The sliding cover of a hand-held instrument should click at both ends of its 40 mm travel, and still move under a thumb with about 2 N. This part makes the click.

Datum: the axis of its screw, on the floor of its seat. x runs toward the rear, z up, in mm.

- Seat in the deck under the cover: x -2.5 to 15.3, 9.4 wide, 0.7 deep
- Screw: 1.7 thread, head 3.2 in diameter
- Cover's ceiling above the seat: z 2.0 with the cover shut, rising evenly to 2.4 with it open
- In the ceiling, a V notch across the travel, 1.5 wide and 0.3 deep, stands over x 11.5 at each end position
- The cover is first slid on from the rear; its front edge then passes at z 2.5

Sweat and oil reach it. One per instrument, 10,000 instruments a year.

A leaf fits the 2 mm of height where a ball and coil spring would not. I blank and form it from 301 spring strip, 0.15 mm thick and 9 mm wide, which resists sweat without plating.

From the screw the arm climbs about 9.8 mm to a rounded crest at x 11.5, under the notches. The crest is 2.6 mm high as formed, and 4° of extra set lifts it to about 3.2 mm when free. Beside the notch, the shut cover presses it down to 2.0, by 1.2 mm.

The rate is 190,000 x 9 x 0.15³ / (4 x 9.8³) = 1.5 N/mm, so it pushes up with about 1.8 N. At the root that is 1.8 x 9.8 / (9 x 0.15² / 6) = 520 MPa, well within hard 301.

Past the crest a short tail slopes down. It is a ramp for the cover's front edge at assembly, and the seat's depth gives it room when the leaf is pressed. The seat's sides, 0.2 mm away, keep the leaf straight on its single screw.

CAD program (CadQuery, mm):

```python
"""Cover spring. The cover's detent; z = 0 is its seat in the key deck, and its screw's axis stands at x = 138.5."""

import math
import cadquery as cq

SIDES = (1, -1)
COVER_CEILING = 47
KEY_DECK_Z = 45.2
DETENT_X = 150
DETENT_W = 9
DETENT_T = 0.15
DETENT_SINK = 0.7
DETENT_SCREW_X = 138.5
BOARD_HOLE = 2
DETENT_CREST = COVER_CEILING - KEY_DECK_Z + DETENT_SINK + 0.1
DETENT_LINE = [(DETENT_SCREW_X - 2, DETENT_T / 2), (DETENT_SCREW_X + 2, DETENT_T / 2), (DETENT_X, DETENT_CREST), (DETENT_X + 3, DETENT_CREST - 1.5)]
SPRING_BEND_R = 1.2


def bent(line, t, r):
    """The edge view of a strip of thickness t along a centre line, with inside radius r at its bends."""
    ways = [math.atan2(b[1] - a[1], b[0] - a[0]) for a, b in zip(line, line[1:])]
    faces = {1: [], -1: []}
    for (u, v), before, after in zip(line, [ways[0], *ways], [*ways, ways[-1]]):
        turn, way = after - before, (after + before) / 2
        for side in SIDES:
            reach = side * t / 2 / math.cos(turn / 2)
            faces[side].append((u - reach * math.sin(way), v + reach * math.cos(way), turn and r + t * (side * turn < 0)))
    return faces[-1] + faces[1][::-1]


outline = bent(DETENT_LINE, DETENT_T, SPRING_BEND_R)
spring = (
    cq.Workplane("XZ", origin=(0, DETENT_W / 2, 0))
    .polyline([(x, z) for x, z, _ in outline])
    .close()
    .extrude(DETENT_W)
)
for x, z, radius in outline:
    if radius:
        spring = spring.edges("|Y").edges(cq.selectors.NearestToPointSelector((x, 0, z))).fillet(radius)

screw_hole = cq.Workplane("XY").center(DETENT_SCREW_X, 0).circle(BOARD_HOLE / 2).extrude(DETENT_T)

result = spring.cut(screw_hole)
```
